This is the fixed upper body of a round robot vacuum, 335 mm across and 78 high. X is forward, Y left, Z up, from the floor under its centre.

- Chassis: eight towers, seats at z 47, at (112, ±62), (-36, ±94), (-60, ±130), (-92, ±88); 2.9 mm screws come from below.
- Bumper: covers the front half, inside radius 164.5. It slides back 4 mm and strikes this part with 0.14 J.
- Dust bin: x -68 to 14, y ±82.6 over its hooks; lifts out upward.
- Water tank: a crescent outside radius 140, behind x -100, y ±128, up to z 60; slides out backward.
- Lid: turns about Y on 3.6 mm stubs at x 73.5, y ±37 and ±76, z 73, and drops in from above. It rests on a 10 mm push latch at (-122, 0).
- Exhaust air leaves both flanks, x -101 to -65.
- Front deck: lies on this part ahead of the lid and keeps the lid's stubs down. Its six bosses end at z 65, at (72, ±84), (88, ±98), (118, ±47); 2.2 mm screws come from below.
- Key board: under the deck, top at z 62.6. Its screws go up through this part at (75.75, ±23) and (108, ±23); two buttons and a lamp reach through at x 64.5, 87 and 117.5, y 0.
- Sensor board: behind the frame, top at z 55, with 2.2 mm screws from below at radius 138.5, 0° and ±49° from X. It looks out between z 45 and 60. The screws of its two bump switches are at x 126.25, y ±66.75 and ±73.25.
- Switch panel: in the right flank, -102.7° from X, 40.4 wide, up to z 40.4.
- Wheel housings: their arches rise to z 68.8 at (-8, ±115).

The rear half is seen and wiped clean. We need 50,000 a year.

One part has to be a visible wall behind and a hidden frame in front. I mould it in PC-ABS, which takes the bumps, and paint it.

- The rear wall stands at radius 167.5. The frame is drawn in to 157, which leaves 7.5 mm to the bumper: 4 for its travel, the rest for its ribs and swing.
- The deck is 3 mm thick, z 68 to 71. Over the wheel arches it is hollowed to z 69, which clears them by 0.2 mm. Eight bosses hang from it to z 47.
- The bin's opening takes half of the deck's width, so a collar just over 2 mm thick runs down from its edge to z 53, with gaps where units below need room.
- The hinge saddles are 3.85 mm wide and open upward, so the lid's stubs drop in.
- The latch's bore is 9.92 mm, for a press fit.
- Each flank has eight slots, 2 mm high and 4.5 apart. They face sideways, so the mould needs slides.

CAD program (CadQuery, mm):

```python
"""Top shell."""

from math import cos, radians, sin, sqrt, tan

import cadquery as cq


def polar(r, angle, at=(0, 0)):
    return at[0] + r * cos(radians(angle)), at[1] + r * sin(radians(angle))


def both_sides(*points):
    return [(x, side * y) for x, y in points for side in (1, -1)]


WALL, THIN, DRAFT = 3.0, 2.0, 1.0
SHUT_OFF = 3
SMALL, LARGE = 2.2, 2.9  # thread-forming screws
PILOT, CLEAR, BOSS = {SMALL: 1.7, LARGE: 2.3}, {SMALL: 2.5, LARGE: 3.2}, {SMALL: 4.8, LARGE: 6.2}
BOARD = 1.6
RADIUS, HEIGHT = 167.5, 78
SKIRT_Z, BEVEL_Z, RIDGE_Z, DECK_Z = 20, 66, 74, 71
BEVEL_R, RIDGE_R, RIDGE_IN, GROOVE_R, BLEND = 166.7, 155, 149, 146.5, 1.5
KNEE_Z = BEVEL_Z - 1.3  # the bevel's foot on the inside
SHELL_END = -7
GAP_SLANT = 26
GRILLE_X, GRILLE_Z, SLOTS, SLOT_PITCH, SLOT, GRILLE_SINK = (-101, -65.5), 26, 8, 4.5, 2, 0.4
RECESS_ANGLE, RECESS_W, RECESS_TOP = -102.7, 41, 40.5
WINDOW_Z = (45, 60)
DOME_R = 142.5
RIM_R = 34.5
BUTTON_X = (64.5, 87)
LAMP_X = 117.5
HINGE_X = 73.5
HINGE_Z = 73
HINGE_Y = 56.5
NECK_R = 10
NECK_T = 3.6
NECK_W = 28
STUB_D = 3.6
STUB_L = 3
HINGE_W = NECK_W + 2 * NECK_T
NECK_END = polar(NECK_R + NECK_T, 318, (HINGE_X, HINGE_Z))
MAGNET_AT = (-122, 0)
MAGNET_Z = DECK_Z + 0.2
PUSH_LATCH = (10, 30)
LID_PRESS = 0.35
LID_SINK = round((HINGE_X + DOME_R) * tan(radians(LID_PRESS)), 1)
PUSH_Z = MAGNET_Z - LID_SINK - 0.2
DECK_SCREWS, DECK_CUP_Z = both_sides((72, 84), (88, 98), (118, 47)), 65
KEY_Y = 23
SPRUE_AT = (22, 0, 74.4)
KEY_SCREWS = both_sides((sum(BUTTON_X) / 2, KEY_Y), (108, KEY_Y))
KEY_BOARD_Z = 61
FRAME_R = 157
CEILING_Z = DECK_Z - WALL
TOWERS, TOWER_Z = both_sides((112, 62), (-36, 94), (-60, 130), (-92, 88)), 47
TRAVEL = 4
HOOK_PLAY = 0.6
FRAME_WINDOWS = [(0, 10), (17.4, 33.6), (45.9, 63.6), (84.4, 116), (121.4, 143)]
FRONT_BOARD_Z = 53.4
FRONT_SCREWS = [polar(138.5, a) for a in (-49, 0, 49)]
BUMP_X, BUMP_Y = 129.5, 70
RETURN_Y = 52
RETURN_Z = 35
HOOK_Y, GUIDE_X, GUIDE_Y = (72, 82), (22, 32), 148.5
SWITCH = (6.5, 12.8, 5.8)
SWITCH_HOLES = 6.5
BUMP_Z = FRONT_BOARD_Z - SWITCH[2] / 2
TRACK = 229
AXLE_X = -8  # behind the centre of mass, with a full tank too
BIN_X = (-64, 14)
BIN_Y = 80
BIN_OPENING, COLLAR_Z = (BIN_X[0] - 5, BIN_X[1] + 1, -BIN_Y - 3.2, BIN_Y + 3.2), 53
TANK_Y = 128.2
TANK_TOP = 60
TANK_X = -100
AIR_Y = -105
AIR_Z = 51
EJECTOR_Y, EJECTOR_D, EJECT, EJECTOR_FLANGE, EJECTOR_SPRING_L = 122.5, 4.6, 7, 1.5, 16
EJECTOR_SPRING_X = TANK_X + 0.1 + WALL + EJECT + EJECTOR_FLANGE
EJECTOR_POST_X = EJECTOR_SPRING_X + EJECTOR_SPRING_L


def pads(w, h, points, z0, z1, draft=DRAFT, r=0, on="XY"):
    """Blocks that have their size at z0 and reach to z1; a positive draft narrows them on the way."""
    if draft < 0:  # start from the wide end
        grow = abs(z1 - z0) * tan(radians(-draft))
        w, h, r = w + 2 * grow, h + 2 * grow, r + grow if r else 0
        z0, z1, draft = z1, z0, -draft
    sketch = cq.Sketch().push(points).rect(w, h)
    if r:
        sketch = sketch.reset().vertices().fillet(r)
    return cq.Workplane(on).workplane(offset=z0).placeSketch(sketch).extrude(z1 - z0, taper=draft)


def block(x0, x1, y0, y1, z0, z1, draft=DRAFT, r=0, on="XY"):
    """One such block, given by its sides."""
    return pads(abs(x1 - x0), abs(y1 - y0), [((x0 + x1) / 2, (y0 + y1) / 2)], z0, z1, draft, r, on)


def discs(d, points, z0, z1, draft=DRAFT):
    """Round posts that have their diameter at z0 and reach to z1; a positive draft narrows them on the way."""
    if draft < 0:
        d += 2 * abs(z1 - z0) * tan(radians(-draft))
        z0, z1, draft = z1, z0, -draft
    return cq.Workplane("XY").workplane(offset=z0).pushPoints(points).circle(d / 2).extrude(z1 - z0, taper=draft)


def saddle(d, at, depth, y0, y1):
    """A U-shaped seat for a round part, from y0 to y1; it opens upward by depth."""
    (x, z), r, flare = at, d / 2, depth * tan(radians(DRAFT))
    return (
        cq.Workplane("XZ", origin=(0, y0, 0))
        .moveTo(x - r, z)
        .threePointArc((x, z - r), (x + r, z))
        .lineTo(x + r + flare, z + depth)
        .lineTo(x - r - flare, z + depth)
        .close()
        .extrude(y0 - y1)
    )


def spin(*profiles):
    """Revolves profiles (r, z) about Z."""
    plane = cq.Workplane("XZ")
    for points in profiles:
        plane = plane.polyline(points).close()
    return plane.revolve(360, (0, 0, 0), (0, 1, 0))


def spin_blended(points, low, high):
    """Revolves a profile (r, z) about Z, with its corners between low and high blended."""
    corners = cq.selectors.BoxSelector((*low, -1), (*high, 1))
    sketch = cq.Sketch().polygon([*points, points[0]]).vertices(corners).fillet(BLEND)
    return cq.Workplane("XZ").placeSketch(sketch).revolve(360, (0, 0, 0), (0, 1, 0))


def skin_r(z):
    return RADIUS - (RADIUS - BEVEL_R) * (z - SKIRT_Z) / (BEVEL_Z - SKIRT_Z)


def skin_band(z0, z1, inner, outer, flare=0):
    """A profile that lies between two offsets of the side wall."""
    return [(skin_r(z0) + inner, z0 + flare), (skin_r(z0) + outer, z0 - flare), (skin_r(z1) + outer, z1 + flare), (skin_r(z1) + inner, z1 - flare)]


def behind_gap(end):
    """All that lies behind one side of the bumper's slanted end gaps."""
    edge = [(end + (RADIUS - y) * tan(radians(GAP_SLANT)), y) for y in (180, 140)]
    points = [(-200, 180), *edge, *((x, -y) for x, y in edge[::-1]), (-200, -180)]
    return cq.Workplane("XY").workplane(offset=SKIRT_Z).polyline(points[::-1]).close().extrude(HEIGHT - SKIRT_Z, taper=0.6)


BUMP_SCREWS = both_sides(*((BUMP_X - SWITCH[0] / 2, BUMP_Y + way * SWITCH_HOLES / 2) for way in (1, -1)))


def shell_room():
    """From the skirt up to the ceiling, round blended corners."""
    low, high = (1, SKIRT_Z + 1), (RADIUS, HEIGHT)
    rear = [(0, SKIRT_Z), (RADIUS - WALL, SKIRT_Z), (BEVEL_R - WALL, KNEE_Z), (RIDGE_R - 0.8, RIDGE_Z - WALL),
            (RIDGE_IN + 1.2, RIDGE_Z - WALL), (GROOVE_R + 1.2, CEILING_Z), (0, CEILING_Z)]
    front = [(0, SKIRT_Z), (FRAME_R - WALL, SKIRT_Z), (FRAME_R - WALL - 0.7, BEVEL_Z - 1.7), (RIDGE_IN - 0.9, CEILING_Z), (0, CEILING_Z)]
    return spin_blended(rear, low, high).intersect(behind_gap(SHELL_END - WALL)).union(spin_blended(front, low, high))


def shell_openings():
    """For the tank and the switch panel, and in the frame for the bumper's hooks."""
    openings = [
        block(-200, TANK_X, -TANK_Y - 0.5, TANK_Y + 0.5, SKIRT_Z, TANK_TOP + 0.5),
        pads(20, RECESS_W + 0.6, [(RADIUS, 0)], SKIRT_Z, RECESS_TOP).rotate((0, 0, 0), (0, 0, 1), RECESS_ANGLE),
    ]
    # Where the lower strip's hooks and guides pass under the frame, with room to slide and swing
    for side in (1, -1):
        openings.append(block(121.5, 160, side * (HOOK_Y[0] - HOOK_PLAY), side * (HOOK_Y[1] + HOOK_PLAY), SKIRT_Z, SKIRT_Z + 0.25))
        openings.append(block(GUIDE_X[0] - TRAVEL - 2.5, GUIDE_X[1] + 2.5, side * (GUIDE_Y - TRAVEL), side * 170, SKIRT_Z, SKIRT_Z + 0.25))
    return openings


def grille_slots():
    levels = [GRILLE_Z + k * SLOT_PITCH for k in range(SLOTS)]
    slots = spin(*(skin_band(z - SLOT / 2, z + SLOT / 2, -WALL - 0.5, 2, 0.15) for z in levels))
    return slots.intersect(block(*GRILLE_X, SKIRT_Z, BEVEL_Z, -160, -120, on="XZ"))


def grille_field():
    """The shallow field with round corners in which the slots lie."""
    z0, z1 = GRILLE_Z - SLOT / 2 - 1.4, GRILLE_Z + (SLOTS - 1) * SLOT_PITCH + SLOT / 2 + 1.4
    outline = block(GRILLE_X[0] - 1.4, GRILLE_X[1] + 1.4, z0, z1, -160, -120, 0, r=2.5, on="XZ")
    return spin(skin_band(SKIRT_Z, BEVEL_Z, -GRILLE_SINK, 2)).intersect(outline)


def wall_windows(r, spans, z0, z1):
    """Openings along X, each between two y and mirrored, through a wall whose middle is at radius r."""
    windows = []
    for y0, y1 in spans:
        for span in [(y0, y1), (-y0, -y1)] if y0 else [(-y1, y1)]:
            near, far = sorted(map(abs, span))
            outside, inside = sqrt((r + WALL) ** 2 - near ** 2) + 1, sqrt((r - WALL) ** 2 - far ** 2) - 1
            windows.append(block(*span, z0, z1, outside, inside, 0.6, on="YZ"))
    return windows


def frame_windows():
    """For the sensors, and for the bumper's pushers and springs."""
    return [
        *wall_windows(FRAME_R - 2, FRAME_WINDOWS, *WINDOW_Z),
        pads(7, 7, [(side * BUMP_Y, BUMP_Z) for side in (1, -1)], 150, 133, on="YZ"),
        pads(9, 9, [(side * RETURN_Y, RETURN_Z) for side in (1, -1)], 156, 140, on="YZ"),
    ]


def bin_collar():
    """A wall with a rounded root round the bin's opening."""
    x0, x1, y0, y1 = BIN_OPENING
    x0, x1, y0, y1 = x0 - 2.4, x1 + 2.4, y0 - 2.4, y1 + 2.4
    root = cq.selectors.BoxSelector((x0 - 0.5, y0 - 0.5, CEILING_Z - 0.1), (x1 + 0.5, y1 + 0.5, CEILING_Z + 0.1), boundingbox=True)
    collar = (
        block(x0, x1, y0, y1, CEILING_Z, COLLAR_Z, r=4)
        .union(block(x0 - 1.7, x1 + 1.7, y0 - 1.7, y1 + 1.7, CEILING_Z, CEILING_Z + 1, 0))
        .edges(root)
        .fillet(1.2)
    )
    # The collar is cut away over the duct and blower, and over the roller's gear case
    for plan in ((-80, BIN_X[0] + 0.5, -90, 90), (5.5, 20, 69.5, 90)):
        collar = collar.cut(block(*plan, COLLAR_Z, CEILING_Z - 2.5, SHUT_OFF))
    return collar


def lid_channel(r0, r1, angle, depth, draft):
    """A channel in the deck, round the back from angle to -angle, with drafted walls and ends."""
    z, shrink = DECK_Z - depth, depth * tan(radians(draft))
    ring = spin([(r0 + shrink, z), (r1 - shrink, z), (r1, DECK_Z), (r0, DECK_Z)])
    tip = (-shrink / sin(radians(angle)), 0)
    front = (
        cq.Workplane("XY")
        .workplane(offset=z)
        .polyline([tip, polar(400, -angle, tip), polar(400, angle, tip)])
        .close()
        .extrude(depth, taper=draft)
    )
    return ring.cut(front)


RIM = [(RADIUS, SKIRT_Z), (BEVEL_R, BEVEL_Z), (RIDGE_R, RIDGE_Z), (RIDGE_IN, RIDGE_Z), (GROOVE_R, DECK_Z), (0, DECK_Z), (0, SKIRT_Z)]
FRAME = [(0, SKIRT_Z), (FRAME_R, SKIRT_Z), (FRAME_R - 0.8, BEVEL_Z), (RIDGE_IN, DECK_Z), (0, DECK_Z)]

# Rear rim with its ridge and bevel, and the smaller frame that the bumper hides
shell = (
    spin_blended(RIM, (RIDGE_IN - 1, BEVEL_Z - 1), (RADIUS, RIDGE_Z + 1))
    .intersect(behind_gap(SHELL_END))
    .union(spin(FRAME))
    .union(pads(2.4, 4, both_sides((2, FRAME_R - 0.3)), SKIRT_Z, BEVEL_Z - 1, 0.6))  # a rib in each end gap
    .cut(shell_room())
)
for opening in shell_openings():
    shell = shell.cut(opening)
for grille in (grille_field(), grille_slots()):
    shell = shell.cut(grille).cut(grille.mirror("XZ"))
for window in frame_windows():
    shell = shell.cut(window)

# Bin opening with its collar, ribs that keep the tank, its nipple and its ejectors down, and room for the wheel arches
shell = (
    shell.union(bin_collar())
    .cut(block(*BIN_OPENING, COLLAR_Z, DECK_Z, -0.5, r=2))
    .union(pads(20, 1.4, both_sides((-116, 75)), TANK_TOP + 0.3, RIDGE_Z - 4, -DRAFT))
    .union(pads(1.4, 5, [(TANK_X + 2, AIR_Y)], AIR_Z + 3.2, DECK_Z - 0.5, -0.5))
)
for x, root in ((TANK_X + 2, DECK_Z - 0.5), (EJECTOR_POST_X + 1, CEILING_Z + 0.5)):
    shell = shell.union(pads(1.4, EJECTOR_D - 0.2, both_sides((x, EJECTOR_Y)), AIR_Z + EJECTOR_D / 2 + 0.2, root, -0.5))
shell = shell.cut(pads(22, 26, both_sides((AXLE_X, TRACK / 2 + 0.5)), CEILING_Z, CEILING_Z + 1, 10, r=2))

# Hinge saddles and slots, a channel into which the lid's rim is pressed, the push latch's sleeve, and seats for the front deck
for side in (1, -1):
    slot_y = side * (HINGE_Y - HINGE_W / 2 - 0.15), side * (HINGE_Y + HINGE_W / 2 + 0.15)
    shell = (
        shell.union(pads(9, HINGE_W + 2 * STUB_L + 0.6, [(HINGE_X, side * HINGE_Y)], DECK_Z, HINGE_Z + 0.8))
        .cut(block(HINGE_X - NECK_R - NECK_T - 0.4, NECK_END[0] + 0.5, *slot_y, CEILING_Z, HEIGHT, -DRAFT))
        .cut(saddle(STUB_D + 0.25, (HINGE_X, HINGE_Z), 3, side * RIM_R, side * (2 * HINGE_Y - RIM_R)))
    )
shell = (
    shell.cut(lid_channel(DOME_R - 10, GROOVE_R - 2, 63, LID_SINK, 10))
    .union(discs(PUSH_LATCH[0] + 4.6, [MAGNET_AT], CEILING_Z - 10, CEILING_Z, -DRAFT))
    .cut(discs(PUSH_LATCH[0] + 2.3, [MAGNET_AT], PUSH_Z - 1, DECK_Z, -DRAFT))
    .cut(discs(PUSH_LATCH[0] - 0.08, [MAGNET_AT], CEILING_Z - 10, DECK_Z, 0))
    .union(discs(9, DECK_SCREWS, DECK_CUP_Z - THIN, CEILING_Z, -DRAFT))
    .cut(discs(5.2, DECK_SCREWS, DECK_CUP_Z, DECK_Z, -DRAFT))
    .cut(discs(CLEAR[SMALL], DECK_SCREWS, DECK_CUP_Z, DECK_CUP_Z - THIN, 0))
)

# Collars and holes for the key board
shell = (
    shell.union(discs(8.2, KEY_SCREWS, KEY_BOARD_Z + BOARD, CEILING_Z, -DRAFT))
    .cut(discs(5.2, KEY_SCREWS, KEY_BOARD_Z + BOARD, DECK_Z, -DRAFT))
    .cut(discs(4.5, [(x, 0) for x in (*BUTTON_X, LAMP_X)], CEILING_Z, DECK_Z, 0))
)

# Bosses for the chassis and the sensor board, and the sprue's stub under the lid
for points, tip, screw in ((TOWERS, TOWER_Z, LARGE), (FRONT_SCREWS + BUMP_SCREWS, FRONT_BOARD_Z + BOARD, SMALL)):
    shell = shell.union(discs(BOSS[screw], points, tip, CEILING_Z, -0.8)).cut(discs(PILOT[screw] + 0.1, points, tip, CEILING_Z, 0.6))
shell = shell.union(discs(4.4, [SPRUE_AT[:2]], DECK_Z, SPRUE_AT[2], 2))

result = shell
```
